- The exhaust connection of an oil diffusion pump, facing straight up at the end of a cooled elbow.
- All heights are measured down from its sealing face.
- Backing line: ISO-K200 with claw clamps. This asks for 240 mm outside, a 12 mm rim, a recess 213 mm across and 4.5 mm deep for the centring ring, and a claw groove on a 230 mm circle behind the rim.
- Elbow: bought, mild steel, 6 inch schedule 40 to ASME B16.9, ending 12 mm down. It is drawn 168 mm outside with a 7 mm wall; the standard's nominal sizes are 168.3 and 7.1 mm.
- Oil that condenses near the joint must run back into the elbow.
- Rough vacuum inside, up to 0.6 mbar; 1 bar outside.
- Yearly need: 60.

An upward-facing flange can hold a puddle of oil. Inside the centring ring's seat the face therefore falls as a shallow cone, 4.5 mm over 23.5 mm of radius or about 11°, down to the bore. A bore of 154 mm, the same as the pipe's, wouldn't rule out a ledge: ASME B16.9 allows the elbow's inside diameter 1.6 mm either way, and the narrowest, 152.5 mm, would stand about 0.8 mm inward all round and hold oil. The bore is therefore turned 1 mm narrower than the smallest inside diameter measured at the elbow's end, so that the oil drips past the joint. For the elbow drawn, 154 mm inside, that makes 153 mm.

The ring is laser cut from S235, which welds to the mild steel elbow, and then turned: hub and socket first, sealing side second. The claw groove, 5 mm wide and 2 mm deep, is turned with the hub.

A socket, 6 mm deep, centres the flange on the pipe and stops it 12 mm below the face. A fixed 168.4 mm wouldn't fit every elbow: ASME B16.9 allows 166.7 to 170.7 mm outside at the end, so the largest would be 2.3 mm too big to enter. Each elbow is therefore measured before its flange is turned, and the socket bored 0.4 mm wider than the elbow's largest diameter: 168.4 mm for the 168 mm elbow drawn. The program takes the two measured diameters and sizes socket and bore from them; flange and elbow then stay together as a pair. Even at 171.1 mm this leaves the hub over 8 mm thick. The hub round the socket is only 188 mm across. That leaves 26 mm of rim behind the flange for the claws to reach their groove.

The remaining face sizes are those of ISO-K200, so a standard centring ring and clamps fit.

The model, in build123d:

```python
"""Foreline flange."""

from build123d import *

WELD_GAP = 0.2
ELBOW_D, ELBOW_BORE = 168, 154  # largest outside and smallest inside diameter at the elbow's end: enter those measured on each elbow
DRIP_EDGE = 0.5  # the flange's bore stands this far inside the elbow's, so that no ledge holds oil
FORE_D, FORE_T, FORE_H, CLAW_D, CLAW_W, CLAW_H = 240, 12, 18, 230, 5, 2  # ISO-K200


def turned(*profile):
    with BuildPart() as part:
        with BuildSketch(Plane.XZ):
            Polygon(*profile, align=None)
        revolve(axis=Axis.Z)
    return part.part


def groove(r, width, low, high):
    return [(r, low), (r + width, low), (r + width, high), (r, high)]


FORE_BORE = ELBOW_BORE / 2 - DRIP_EDGE
FORE_FRONT = [(106.5, 0), (106.5, -4.5), (100, -4.5), (FORE_BORE, -9), (FORE_BORE, -FORE_T)]
FORE_SOCKET = [(ELBOW_D / 2 + WELD_GAP, -FORE_H), (ELBOW_D / 2 + WELD_GAP, -FORE_T)]
FORE_HUB = [(94, -FORE_H), (94, -FORE_T)]
FORE_RIM = [(FORE_D / 2 - 0.5, 0), (FORE_D / 2, -0.5), (FORE_D / 2, -FORE_T)]
FORE_GROOVE = groove((CLAW_D - CLAW_W) / 2, CLAW_W, -FORE_T, CLAW_H - FORE_T)

with BuildPart() as flange:
    add(turned(*FORE_FRONT, *FORE_SOCKET[::-1], *FORE_HUB, *FORE_RIM[::-1]))
    add(turned(*FORE_GROOVE), mode=Mode.SUBTRACT)

result = flange.part
```
